- The fixed journal of a friction joint in a monitor arm, which must hold its place at about 7 N m and never need adjusting.
- Datum: the flat face that the sleeve stands on, steel in one joint and aluminium in the other.
- Stacked on that face: a 3 mm nylon washer, the 24 mm moving link, a second 3 mm washer and a 1 mm steel shim.
- On top of them: a disc spring, 40 mm outside, 20.4 mm bore, 2.3 mm high when free. It gives 950 N when pressed to 1.5 mm, and its rim faces up.
- The link turns on a plain bush of 20 mm bore.
- An M8 screw clamps the sleeve down at 25 N m, about 16 kN.
- Two in each product, 200 a year.

The friction must not depend on how hard somebody turns a screw. So the screw clamps this sleeve solid on its seat, and the sleeve's length alone sets the spring.

The stack is 31 mm high, and the spring needs 1.5 mm, so the journal is 32.5 mm long. The spring is pressed by only 0.8 mm, but its force curve flattens there: an error of 0.1 mm changes the force, and the friction with it, by about 5%. Journal, shoulder and foot are therefore turned in one chucking.

The journal is 19.94 mm for a free fit in the bush. With an 8.5 mm bore for the screw, its foot has 237 mm², so 16 kN presses with about 67 MPa, which aluminium stands.

A 42 mm flange covers the spring's rim. That rim pushes 10 mm outside the journal: at 4 mm thickness the flange bends at about 57 MPa. Its edges are chamfered 0.5 mm for the hand.

Stainless 303 turns well and needs no coating that would alter the fit.

The model, in FreeCAD:

```python
"""Pivot sleeve. Screwed down hard, it sets the room in which the disc spring presses the thrust washers: the joint turns at about 7 N m."""

import FreeCAD as App
import Part
from FreeCAD import Vector

EDGE_BREAK = 0.5
ARM_H = 24
PIVOT_D, PIVOT_PLAY, THRUST, PIVOT_HEAD = 20, 0.06, 3, (42, 4)
PIVOT_SHIM = (20, 35, 1)
SPRING_ROOM = 1.5
PIVOT_L, PIVOT_BORE, PIVOT_LEAD = ARM_H + 2 * THRUST + PIVOT_SHIM[2] + SPRING_ROOM, 8.5, 0.3


def turned(points):
    """A profile (radius, z) revolved about z."""
    corners = [Vector(radius, 0, z) for radius, z in points]
    profile = Part.Face(Part.makePolygon(corners + corners[:1]))
    return profile.revolve(Vector(0, 0, 0), Vector(0, 0, 1), 360)


r, (flange, high) = (PIVOT_D - PIVOT_PLAY) / 2, PIVOT_HEAD
sleeve = turned([
    (PIVOT_BORE / 2, 0),
    (r - PIVOT_LEAD, 0),
    (r, PIVOT_LEAD),
    (r, PIVOT_L),
    (flange / 2 - EDGE_BREAK, PIVOT_L),
    (flange / 2, PIVOT_L + EDGE_BREAK),
    (flange / 2, PIVOT_L + high - EDGE_BREAK),
    (flange / 2 - EDGE_BREAK, PIVOT_L + high),
    (PIVOT_BORE / 2, PIVOT_L + high),
])

result = sleeve
Part.show(result)
```
